A contactor and the overload relay below it share one carrier on the back plate of a motor starter. Please design that carrier.

The datum is the middle of the contactor's rear face: X right, Y up, Z forward. The back plate's front is at Z −7. It has M5 threads at X −35.5 and 43.5, each at Y −68.5 and −150. M5 heads with washers are 4.3 mm high.

The contactor takes four 4.2 mm screws from behind, at X ±30, Y ±20, with heads 3.5 mm high. The relay also sits at Z 0 and goes on last, with M4 screws from the front at X ±22, Y −130.5. Its body covers Y −124 to −52, and with it the upper M5 heads.

At every closing, the contactor's magnet strikes toward the back plate. The cabinet is dry. Volume is 20,000 a year, one carrier in each unit.

Screw heads must hide on both sides of this carrier: the contactor's behind it, and two of its own under the relay. Embossing solves both in one sheet of 2 mm DC01, which a die pierces, taps, embosses and blanks.

Six dimples, 5 mm deep with 12 mm flats, stand on the back plate and hold the sheet's face at Z 0. Four take the M5 screws, whose heads end 0.7 mm below the face, so the relay lies over the upper two. Behind the sheet, the contactor's 3.5 mm heads keep 1.5 mm from the back plate. The program draws the dimples' corners sharp, and there the sheet could tear. The die must give them inside radii of 2 mm, one thickness, which leave 10.3 mm of flat for the M5 screws' 10 mm washers.

The other two dimples, at X ±24, Y 42, have no screws. The contactor's middle is 68.5 mm above the nearest screws, and without these rests the sheet would flex at each closing.

For the relay, extruded collars lengthen the M4 threads from 2 to 3.7 mm, about five turns instead of three. The sheet measures 110 × 222 mm and narrows to 80 mm behind the contactor.

CAD program (build123d, mm):

```python
"""Starter plate. Its face is z = 0, with the origin under the contactor; six embossed feet stand on the back plate."""

from math import copysign
from build123d import *

THICK, THIN = 2, 1.5  # sheets; this plate is of the first, and its dimples' corners are drawn sharp
CLEAR = {2.9: 3.2, 3: 3.4, 4: 4.5, 4.2: 4.8, 5: 5.5}
COLLAR_H = {(3, THIN): 1.3, (3, THICK): 1, (4, THIN): 1.5, (4, THICK): 1.7}  # extruded round a thread of that size, in that sheet
STARTER_X = 113.5
CONTACTOR_Z = 212
RELAY_Z = 125
STARTER_SCREWS = [(x, z) for x in (70, 149) for z in (62, 143.5)]
STARTER_RESTS = [(s * 24, 42) for s in (-1, 1)]
STARTER_FOOT_XS, STARTER_NECK_Y, STARTER_HEAD, STARTER_MARGIN = (-51, 59), -54, (40, 57), 15
EMBOSS_H, EMBOSS_D = 5, 12
POLE = 22
BODY_FEET = [(x, y) for x in (-30, 30) for y in (-20, 20)]
RELAY_FEET = [(s * POLE, -43.5) for s in (-1, 1)]


def outline(corners):
    """A polygon; a third number at a corner is its radius."""
    with BuildSketch() as sketch:
        Polygon(*[c[:2] for c in corners], align=None)
        for corner in corners:
            if len(corner) > 2 and corner[2]:
                fillet(sketch.vertices().sort_by_distance((*corner[:2], 0))[0], corner[2])
    return sketch.sketch


def circles(d, at=((0, 0),)):
    with BuildSketch() as sketch:
        with Locations(*at):
            Circle(d / 2)
    return sketch.sketch


def pad(sketch, span, plane=Plane.XY, draft=0, mode=Mode.ADD):
    """Extrudes a sketch between two heights over a plane; with draft it narrows toward the second."""
    height = span[1] - span[0]
    solids = extrude(sketch, amount=abs(height), dir=(0, 0, 1), mode=Mode.PRIVATE).solids()
    if draft:
        solids = [solid.draft(solid.faces().filter_by(Plane.XY, reverse=True), Plane.XY, draft) for solid in solids]
    place = plane.offset(span[0]).location
    add([place * (solid if height > 0 else solid.mirror(Plane.XY)) for solid in solids], mode=mode)


def cut(sketch, span, plane=Plane.XY, draft=0):
    pad(sketch, span, plane, draft, Mode.SUBTRACT)


def turned(profile, at=((0, 0),), mode=Mode.ADD):
    """A profile of radii and heights, revolved about z at each place."""
    solid = revolve(Plane.XZ * outline(profile), Axis.Z, mode=Mode.PRIVATE)
    add([Pos(*place) * solid for place in at], mode=mode)


def sheet_threads(at, face, t, d=4, plane=Plane.YZ):
    """Tapped holes in a sheet that lies between face and face + t, each with an extruded collar on the far side."""
    span = (face, face + copysign(abs(t) + COLLAR_H[d, abs(t)], t))
    pad(circles(d + abs(t), at), span, plane)
    cut(circles(d, at), span, plane)


def emboss(d, height, t, at):
    """Dimples with a flat of d and walls at 45 degrees, in a sheet between z = 0 and t; t and height have the same sign."""
    flat, root = d / 2, d / 2 + abs(height)
    turned([(0, t), (root, t), (flat, t + height), (0, t + height)], at)
    turned([(0, 0), (root, 0), (flat, height), (0, height)], at, Mode.SUBTRACT)


screws = [(STARTER_X - x, z - CONTACTOR_Z) for x, z in STARTER_SCREWS]
feet = [*screws, *STARTER_RESTS]
(left, right), neck, (half, top), low = STARTER_FOOT_XS, STARTER_NECK_Y, STARTER_HEAD, min(y for _, y in screws) - STARTER_MARGIN
corners = [(left, low), (right, low), (right, neck), (half, neck + 8), (half, top), (-half, top), (-half, neck + 4), (left, neck)]
with BuildPart() as plate:
    pad(outline([(*corner, 5) for corner in corners]), (-THICK, 0))
    emboss(EMBOSS_D, -EMBOSS_H, -THICK, feet)
    cut(circles(CLEAR[5], screws), (0, -THICK - EMBOSS_H))
    cut(circles(CLEAR[4.2], BODY_FEET), (-THICK, 0))
    sheet_threads([(x, y + RELAY_Z - CONTACTOR_Z) for x, y in RELAY_FEET], 0, -THICK, plane=Plane.XY)

result = plate.part
```
